Each rotor of a small drone is turned by a gear wheel on the lower end of its shaft, at up to 5,700 rpm and 10.6 mN m, without lubricant. The pinion has 9 teeth of module 0.4 and 20 degrees, shifted outward by 0.45 module, at 13.6 mm centres. From the shaft's lower end, the pinion's teeth run from 0 to 2.8 mm, the shaft's knurled tip is 1.8 mm thick and 3.2 mm long, and the lower bearing bush, 5 mm across, has its face at 3.5 mm. The shaft's lift, 0.63 N, must pass through the wheel into that bush. The housing leaves a radius of 12.3 mm. The wheel has to come off for a motor change; 400,000 are made a year.

The centres and pinion settle the tooth count: (13.6 - 0.18) x 2 / 0.4 - 9 gives 58. The tips reach 12.05 mm, inside the housing. The tooth force is 10.6 / 11.6 = 0.9 N. On a 2 mm face that bends a tooth with about 0.9 / (2 x 0.4 x 0.42) = 2.7 MPa, which is little for acetal, and acetal runs dry. Injection moulding forms the teeth complete. They are thinned by 0.04 mm for backlash.

The toothed rim lies from 0.3 to 2.3 mm, wholly within the pinion's length. A web of 1 mm with six 3.8 mm holes keeps the wheel light.

The hub is 4.2 mm thick and 3.2 mm long. Its 1.74 mm bore presses onto the knurl with 0.06 mm of interference, so it can be pulled off again. Its top face stands 0.3 mm below the bush and bears on it when the rotor lifts.

The part in FreeCAD (millimetres):

```python
"""Main gear."""

import math
import FreeCAD as App
import Part
from FreeCAD import Vector

PRESS = 0.06
MODULE = 0.4
GEAR_TEETH = 58
GEAR_TIP = 12.05
GEAR_FACE = 2.0
GEAR_HUB_L = 3.2
SHAFT_TIP_D = 1.8


def gear_sketch(teeth, shift, tip, phase):
    """Involute teeth, 20 degrees, thinned by 0.04 for backlash; long enough to stay in mesh with the centres 0.1 out."""
    pitch, alpha = MODULE * teeth / 2, math.radians(20)
    base, root = pitch * math.cos(alpha), pitch - MODULE * (1.5 - shift)
    thickness = MODULE * (math.pi / 2 + 2 * shift * math.tan(alpha)) - 0.04

    def involute(a):
        return math.tan(a) - a

    def half(r):
        return thickness / (2 * pitch) + involute(alpha) - involute(math.acos(base / r))

    def at(k, r, side):
        a = 2 * math.pi * (k + phase) / teeth + side * half(r)
        return Vector(r * math.cos(a), r * math.sin(a), 0)

    middle = (root + tip) / 2
    edges = []
    for k in range(teeth):
        edges += [
            Part.Arc(at(k, root, -1), at(k, middle, -1), at(k, tip, -1)).toShape(),
            Part.makeLine(at(k, tip, -1), at(k, tip, 1)),
            Part.Arc(at(k, tip, 1), at(k, middle, 1), at(k, root, 1)).toShape(),
            Part.makeLine(at(k, root, 1), at(k + 1, root, -1)),
        ]
    return Part.Face(Part.Wire(edges))


GEAR_RIM_Z = 0.3


def make_main_gear():
    """Pressed on the shaft's knurl; it is pulled off to change it or the motor."""
    profile = gear_sketch(GEAR_TEETH, 0, GEAR_TIP, 0.5)
    profile.translate(Vector(0, 0, GEAR_RIM_Z))
    gear = profile.extrude(Vector(0, 0, GEAR_FACE))
    for face, way in ((GEAR_RIM_Z, 1), (GEAR_RIM_Z + GEAR_FACE, -1)):
        floor_r = 10 - 0.5 * math.tan(math.radians(10))
        gear = gear.cut(Part.makeCone(10, floor_r, 0.5, Vector(0, 0, face), Vector(0, 0, way)))
    gear = gear.fuse(Part.makeCylinder(4.2 / 2, GEAR_HUB_L)).removeSplitter()
    for i in range(6):
        a = math.radians(60 * i)
        center = Vector(6.2 * math.cos(a), 6.2 * math.sin(a), 0)
        gear = gear.cut(Part.makeCylinder(1.9, GEAR_HUB_L, center))
    gear = gear.cut(Part.makeCylinder((SHAFT_TIP_D - PRESS) / 2, GEAR_HUB_L))
    top_edges = [e for e in gear.Edges if e.BoundBox.ZMin > GEAR_HUB_L - 0.01]
    return gear.makeChamfer(0.3, [min(top_edges, key=lambda e: e.Length)])


result = make_main_gear()
Part.show(result)
```
